- Keeps a toy robot's shoe level while the leg rocks 10 degrees each way. With the leg it forms a parallelogram.
- Upper pivot (datum): an ABS journal of 4.8 mm on the gearbox.
- Lower pivot: a 4.8 mm ABS pin in the shoe, 47 mm below. The leg's own pivots are also 47 mm apart.
- Room in thickness at the shoe: 3.2 mm between two shoulders.
- The thigh's roof comes within about 3.75 mm of the upper pivot's centre at the end of the stroke. Further down, the leg's hollow narrows at a waist, which the part must pass.
- Load: 100 N on the body puts 50 N on each foot, 14.5 mm behind the ankle. The link stands 25.5 mm behind the ankle, so it is pushed with 50 x 14.5 / 25.5 = 28 N.
- About two full swings a second, greased. 400,000 a year.

Length is settled by the parallelogram: 47 mm between centres, equal to the leg. The rest is a matter of fitting a sound bar into a tight leg.

Both pivots are ABS, so I use acetal, which runs on it with little wear. It is injection moulded flat.

The eyes are 7 mm across with 5.05 mm bores. That gives 0.25 mm of running play and about 1 mm of wall, and leaves a quarter of a millimetre under the thigh's roof. Small chamfers lead the journals in.

The link is 2.8 mm thick, which leaves 0.4 mm between the shoe's shoulders. The shank is only 4 mm wide, to pass the waist.

Buckling is the check for such a thin bar. Its weak section has 4 x 2.8³ / 12 = 7.3 mm⁴. With 2,700 MPa stiffness, π² x 2,700 x 7.3 / 47² = 88 N, three times the 28 N load.

The model, in build123d:

```python
"""Level link. With the leg shell it makes the parallelogram that keeps the shoe flat."""

from build123d import *

HIP_Z = 75
ANKLE_Z = 28
LEG_L = HIP_Z - ANKLE_Z
JOURNAL_D = 4.8
RUN = 0.25
LINK_EYE_D = 7  # the levelling link's eyes; the thigh stops on the upper eye just past its stroke
LINK_W = 4  # its shank, which passes the waist between thigh and knee
LINK_T = 2.8
length = LEG_L
ends = [(JOURNAL_D + RUN, LINK_EYE_D)] * 2
shank = LINK_W
thick = LINK_T

with BuildPart() as bar:
    with BuildSketch():
        with Locations((length / 2, 0)):
            Rectangle(length, shank)
        for x, (bore, outside) in zip((0, length), ends):
            with Locations((x, 0)):
                Circle(outside / 2)
                Circle(bore / 2, mode=Mode.SUBTRACT)
    extrude(amount=thick)
    eyes = bar.edges().filter_by(GeomType.CIRCLE).filter_by(lambda e: e.is_closed)
    chamfer(eyes, 0.3)

result = bar.part
```
